On our toy robot each hand has four fingers joined in one piece, hinged at the knuckles. Their gripping side is flat and needs a coloured pad to close it.

Datum: hinge axis, in the plane of that flat; y runs negative toward the tips, x across from the middle. The flat is 24 mm wide from y −4.7 to −8, and narrows to 21 at the tips, y −16.5. It has two round holes, 2.6 mm wide and 3.2 deep, at (±3, −10.5). The gaps between the fingers are at x −5.8, 0 and 5.8.

The fingers close by 88°, and there the pad must land on the thumb. The thumb's tip then stands 10.7 mm out from the hinge axis and 1.7 mm to its wrist side, between 6.4 and 10.8 from the middle. Nothing may start nearer to the axis than 4 mm.

The hand holds 10 g. We need 400,000 a year, fitted without screws or glue.

Thickness comes from the stop. At 88° the fingers are 2° short of square, so the thumb's tip is 1.7 + 10.7 × tan 2° = 2.1 mm from the flat. A pad 2 mm thick lands on it.

The outline stays just inside the flat, 23.4 mm wide near the hinge and 20.6 at the tips, and starts 4.8 from the axis. Its edges lean by 10°. Three grooves, 0.6 deep, carry on the gaps between the fingers; the outer ones lie just beside the spot where the thumb lands.

Two square pegs, 2.8 mm long, hold it. They measure 2.84 across the corners, in 2.6 mm holes, so only the corners crush. That gives a firm grip with a light push and forgives small errors in the holes. Tips cut square would be 0.24 mm wider across the corners than the holes, whose rims are sharp too, so they would catch there or shave. The four edges of each tip therefore have a 0.3 mm chamfer, which brings the tip to 2.0 mm across the corners, so that it enters the hole before the corners bite. The piece is moulded in coloured ABS, with its flat back as the parting.

The model, in CadQuery:

```python
"""Finger pad."""

import math
import cadquery as cq


def both_sides(half):
    """An outline that is symmetric about x = 0, from its right half."""
    return (*half, *((-x, y) for x, y in reversed(half) if x))


WALL = 2
PEG = 2.6
LEAD_IN = 0.3  # chamfer on the pegs' tips, which lets them into the holes' sharp rims
FINGER_GAPS = (-5.8, 0, 5.8)
FINGER_PEGS, CRUSH = ((-3, -10.5), (3, -10.5)), 0.24  # square pegs, whose corners crush in round holes


def slope(degrees):
    return math.tan(math.radians(degrees))


def outline(points, z=0, r=1, grow=0):
    """A polygon at height z, moved outward by grow, with corners of radius r."""
    corners = [cq.Vector(x, y) for x, y in points]
    arcs = []
    for before, at, after in zip(corners[-1:] + corners[:-1], corners, corners[1:] + corners[:1]):
        into, away = (at - before).normalized(), (after - at).normalized()
        half = into.getAngle(away) / 2
        out = cq.Vector(into.y + away.y, -into.x - away.x).normalized()
        tip = at + out * (grow / math.cos(half))
        reach = r * math.tan(half)
        arcs.append((tip - into * reach, tip - out * (r / math.cos(half) - r), tip + away * reach))
    start = arcs[0][0]
    path = cq.Workplane("XY", origin=(0, 0, z)).moveTo(start.x, start.y)
    for i, (start, middle, end) in enumerate(arcs):
        if i:
            path = path.lineTo(start.x, start.y)
        path = path.threePointArc((middle.x, middle.y), (end.x, end.y))
    return path.close().val()


plate = both_sides(((10.3, -16.3), (11.7, -9), (11.7, -4.8)))
pad = cq.Workplane(
    obj=cq.Solid.makeLoft([outline(plate), outline(plate, -WALL, grow=-WALL * slope(10))], True)
)

narrowing = 2 * 0.7 * slope(10)
for x in FINGER_GAPS:
    groove = (
        cq.Workplane("XY", origin=(x, -11, -WALL - 0.1))
        .rect(1, 14)
        .workplane(offset=0.7)
        .rect(1 - narrowing, 14 - narrowing)
        .loft(ruled=True)
    )
    pad = pad.cut(groove)

side = (PEG + CRUSH) / math.sqrt(2)
pegs = (
    cq.Workplane("XY")
    .pushPoints(FINGER_PEGS)
    .rect(side, side)
    .extrude(2.8)
    .faces(">Z")
    .edges()
    .chamfer(LEAD_IN)
)

result = pad.union(pegs)
```
